We need the door that closes the front of a grinding wheel's guard, 200 a year. Datum is the spindle axis, x right, z up.

The guard's rim is an edge 4 wide. Its outside runs from (191, -93) up to (191, 112), slopes to (121, 184), and is mirrored on the left; the bottom is open. Outside corners are rounded by 8. The wheel's flange has a radius of 92.5, and the shaft ends 3 behind the rim's plane.

Hinge leaves meet the left edge at z = -57.5 to -24 and 71.5 to 105. A captive 8 mm thumb screw holds the door at (179, 45). A safety switch's 8 mm plunger at (148, 140) must be pressed when it is shut. A warning plate sits at (0, 52) on four 2 mm pins, at ±55 and ±34 from its centre.

It sees coolant, grit and, if a wheel breaks at 27 m/s, fragments thrown sideways.

With only 3 between the rim's plane and the shaft's end, the door has no room for a pressed-in shape. It stays a flat plate, laser cut from S235, to which hinges can be welded, and is then painted. The laser leaves its edges sharp, and a hand swings it by them, so they are broken by 0.3 all round, front and back, before it is painted.

The outline follows the rim's outside, so the plate lies on 3.7 of the rim's 4 mm edge, all but its own broken edge, and leaves no lip for grit. Its lower edge at -93 just covers the flange. The upper corners are rounded by 8 like the rim. The plate also covers the switch's plunger, so it needs no separate actuator.

At 3 mm it weighs about 2.4 kg, easy to swing by hand. Whether 3 mm holds the fragments has to be tested. The thumb screw has an 8.1 hole, close enough to guide it. That is only 0.1 of play, and paint 0.06 thick all round would take 0.12, so the hole is masked when the door is painted. Its bare wall is greased against the coolant when the screw goes in. Four holes of 2, drilled in a jig, grip the warning plate's pins.

The model, in FreeCAD:

```python
"""Guard door."""

import FreeCAD as App
import Part
from FreeCAD import Vector

Y = Vector(0, 1, 0)

GUARD_HALF, GUARD_LOW, GUARD_SHOULDER, GUARD_TOP, GUARD_FLAT = 191, -93, 112, 184, 121
GUARD_FRONT = -65
GUARD_T = 4
DOOR_T = 3
EDGE_BREAK = 0.3
GUARD_OUTLINE = [(GUARD_HALF, GUARD_LOW), (GUARD_HALF, GUARD_SHOULDER), (GUARD_FLAT, GUARD_TOP), (-GUARD_FLAT, GUARD_TOP), (-GUARD_HALF, GUARD_SHOULDER), (-GUARD_HALF, GUARD_LOW)]
DOOR_SCREW_AT = Vector(179, GUARD_FRONT - DOOR_T, 45)
WARNING_PLATE = Vector(0, GUARD_FRONT - DOOR_T, 52)
RIVET_D = 2
RIVETS = [Vector(x, 0, z) for x in (-55, 55) for z in (-34, 34)]

points = [Vector(x, GUARD_FRONT - DOOR_T, z) for x, z in GUARD_OUTLINE]
door = Part.Face(Part.makePolygon(points + points[:1])).extrude(Y * DOOR_T)

# round the corners, the two at the bottom only slightly
corners = [e for e in door.Edges if e.BoundBox.YLength > DOOR_T / 2 and e.CenterOfMass.z > 0]
door = door.makeFillet(2 * GUARD_T, corners)
corners = [e for e in door.Edges if e.BoundBox.YLength > DOOR_T / 2 and e.CenterOfMass.z < GUARD_LOW + 0.1]
door = door.makeFillet(1, corners)

# break the outline's edges, front and back: a hand swings the door by them
edges = [e for e in door.Edges if e.BoundBox.YLength < DOOR_T / 2]
door = door.makeChamfer(EDGE_BREAK, edges)

holes = [Part.makeCylinder(8.1 / 2, DOOR_T, DOOR_SCREW_AT, Y)]  # masked when the door is painted
holes += [Part.makeCylinder(RIVET_D / 2, DOOR_T, WARNING_PLATE + at, Y) for at in RIVETS]
door = door.cut(holes)

result = door
Part.show(result)
```
